Two of these, left and right, connect a humanoid's waist to its shoulders; we build 200 a year.

Datum: centre of the waist joint's output face, z up, y back. Below, the plate bolts to a block whose side is at x = 41, by M4 threads at z = 26, y = 0 and ±28. Above, it bolts to a beam whose end is at x = 83, by M4 threads at y = ±43.5, z = 290 and 305. A shoulder clamp of 34.5 mm radius passes out through it at z = 283, and the beam comes down from above.

Inside, against x = 83, it takes M3 screws for a bulkhead at y = -24, z = 136 and 230, and for a tray at y = 10 and 36, z = 126. A battery guide takes 2.9 mm screws at y = 24, z = 230 and y = 42, z = 160. The outer skin's inside is at x = 95 from z = 110 to 249, and narrows to x = 88 at z = 316.

When the robot is hoisted, each side carries 170 N, doubled by jerks.

The plate has to step out by 42 mm between waist and shoulder. Bent sheet does that without a tool or a joint, so I laser-cut 4 mm 5052, which bends well, and give it two bends of 5 mm inside radius at z = 48 and 104.

With 340 N acting 42 mm off line, the bend sees at most 14.3 N m. Over 88 × 4 mm that is about 61 MPa, well under the alloy's yield.

The top is 102 mm wide. A notch of 36.5 mm radius, open upward, clears the clamp by 2 mm, so the beam can be lowered in with its actuators. It leaves two strips of 14.5 mm for the upper screws. A 60 × 70 mm window in the middle saves weight.

Every hole is repeated front to back, also where only one side needs it. The same plate, turned round, then fits left and right, so there is one drawing and one stock item.

The part in CadQuery (millimetres):

```python
"""Side plate."""

import math
import cadquery as cq

CLEAR = {2: 2.2, 2.5: 2.8, 3: 3.4, 4: 4.5, 5: 5.5, 6: 6.6}  # clearance holes

CLAMP_R = 34.5  # of the small actuator at the shoulder
SHOULDER_RISE = 283  # waist flange to shoulder axis
TORSO_FOOT, TORSO_TOP = 18, 325
BASE = (41, 45, 36)  # half width, half depth, top
BEAM = (83, 51, 8)  # half width, half depth, thickness of the top plate
SIDE_T, SIDE_R, SIDE_HALF, SIDE_BENDS = 4, 5, 44, (48, 104)
SIDE_TOP_SCREWS = ((-43.5, 290), (43.5, 290), (-43.5, 305), (43.5, 305))
SIDE_FOOT_SCREWS = ((-28, 26), (0, 26), (28, 26))
BULKHEAD_SCREWS = ((-24, 136), (-24, 230))
TRAY_SCREWS = ((10, 126), (36, 126))
GUIDE_SCREWS = ((24, 230), (42, 160))
FAR = 400  # deep enough to pass through any piece

FOOT, TOP = TORSO_FOOT + 1, TORSO_TOP - 9


def bent_sheet():
    """The bent sheet, wider than the plate."""
    low, high = BASE[0], BEAM[0]  # inner faces of the two upright parts
    bend = math.atan2(high - low, SIDE_BENDS[1] - SIDE_BENDS[0])
    shift = SIDE_T / 2 * math.tan(bend / 2)
    corners = [
        (high + SIDE_T, SIDE_BENDS[1] - shift, SIDE_R + SIDE_T),
        (low + SIDE_T, SIDE_BENDS[0] - shift, SIDE_R),
        (low, SIDE_BENDS[0] + shift, SIDE_R + SIDE_T),
        (high, SIDE_BENDS[1] + shift, SIDE_R),
    ]
    points = [
        (high + SIDE_T, TOP),
        *[(x, z) for x, z, _ in corners[:2]],
        (low + SIDE_T, FOOT),
        (low, FOOT),
        *[(x, z) for x, z, _ in corners[2:]],
        (high, TOP),
    ]
    sheet = cq.Workplane("XZ").polyline(points).close().extrude(FAR / 2, both=True)
    for x, z, r in corners:
        sheet = sheet.edges(cq.selectors.NearestToPointSelector((x, 0, z))).fillet(r)
    return sheet


def side_plate_outline():
    """Seen from the side: wide at the shoulder, notched round its clamp, with a window."""
    half = [(BEAM[1], TOP), (BEAM[1], 150), (SIDE_HALF, 120), (SIDE_HALF, FOOT)]
    blank = (
        cq.Workplane("YZ")
        .polyline(half + [(-y, z) for y, z in reversed(half)])
        .close()
        .extrude(FAR)
        .edges("|X")
        .edges(">Z or <Z")
        .fillet(3)
    )
    r = CLAMP_R + 2
    notch = (
        cq.Workplane("YZ", origin=(0, 0, SHOULDER_RISE))
        .moveTo(-r, 2 * r)
        .lineTo(-r, 0)
        .threePointArc((0, -r), (r, 0))
        .lineTo(r, 2 * r)
        .close()
        .extrude(FAR)
    )
    window = (
        cq.Workplane("YZ", origin=(0, 0, (146 + 216) / 2))
        .rect(60, 216 - 146)
        .extrude(FAR)
        .edges("|X")
        .fillet(12)
    )
    return blank.cut(notch).cut(window)


def drills(points, d):
    return cq.Workplane("YZ").pushPoints(points).circle(d / 2).extrude(FAR)


def make_side_plate():
    paired = [(s * y, z) for y, z in BULKHEAD_SCREWS + TRAY_SCREWS + GUIDE_SCREWS[1:] for s in (1, -1)]
    return (
        bent_sheet()
        .intersect(side_plate_outline())
        .cut(drills(SIDE_TOP_SCREWS + SIDE_FOOT_SCREWS, CLEAR[4]))
        .cut(drills(paired, CLEAR[3]))
    )


result = make_side_plate()
```
